Between the circuit board and the cover film of a membrane keypad we need a layer that joins them and sets the gap under seven keys. Datum is the centre of the indicator's face, x right and y up.

Board and film are both 211 x 137 mm with 6 mm corners, centred at (0, 3). On the board sit snap domes, each under a round, vented adhesive patch of 16 mm and 0.8 mm high with it, at y = -25: the first at x = -76.5, the others at 21.7 mm pitch. Under each dome a 1 mm hole in the board lets the key breathe into the housing. The film's keys are raised 0.6 mm inside. The first is round, 17.5 mm; the other six are 17 x 18 mm with 2.5 mm corners. Film and dome should almost touch, without preload at nominal size.

A clear pane of 122 x 44 mm lies level with the board at (3, 35). It must be held, and leave a 110 x 32 mm view of the display. Splashes reach the keypad's edge. 3,000 a year, with no shimming.

The gap decides the thickness. A 0.8 mm dome under a key raised 0.6 mm needs at least 0.2 mm more. Stock polyester of 0.25 mm, including the adhesive on both faces, leaves 0.05 mm.

It is cut on a steel-rule die. The seven openings match the raised keys, so the film is supported right up to each key's foot. They also clear the 16 mm dome patches by at least 0.5 mm. The narrowest web between two keys is 21.7 - 8.75 - 8.5 = 4.45 mm, enough to cut and handle.

The display opening is 110 x 32 mm. It overlaps the pane by 6 mm on every side, and that border of adhesive holds the pane. The outline follows board and film, which gives a continuous glued border against splashes.

The part in CadQuery (millimetres):

```python
"""Key spacer."""

import cadquery as cq

WINDOW, WINDOW_AT, WINDOW_CORNER = (110, 32), (3, 35), 0.6
OVERLAY, OVERLAY_Y, OVERLAY_CORNER = (211, 137), 3, 6
KEY, KEY_CORNER, ROUND_KEY = (17, 18), 2.5, 17.5
KEY_FIRST, KEY_PITCH, KEY_Y, KEY_COUNT = -76.5, 21.7, -25, 7
KEYS = [(KEY_FIRST + KEY_PITCH * k, KEY_Y) for k in range(KEY_COUNT)]
KEY_SPACER_T = 0.25


def plate(size, corner, thickness, places):
    return (
        cq.Workplane("XY")
        .pushPoints(places)
        .rect(*size)
        .extrude(thickness)
        .edges("|Z")
        .fillet(corner)
    )


window = plate(WINDOW, WINDOW_CORNER, KEY_SPACER_T, [WINDOW_AT])
round_key = cq.Workplane("XY").pushPoints(KEYS[:1]).circle(ROUND_KEY / 2).extrude(KEY_SPACER_T)
keys = plate(KEY, KEY_CORNER, KEY_SPACER_T, KEYS[1:])

spacer = (
    plate(OVERLAY, OVERLAY_CORNER, KEY_SPACER_T, [(0, OVERLAY_Y)])
    .cut(window)
    .cut(round_key)
    .cut(keys)
)

result = spacer
```
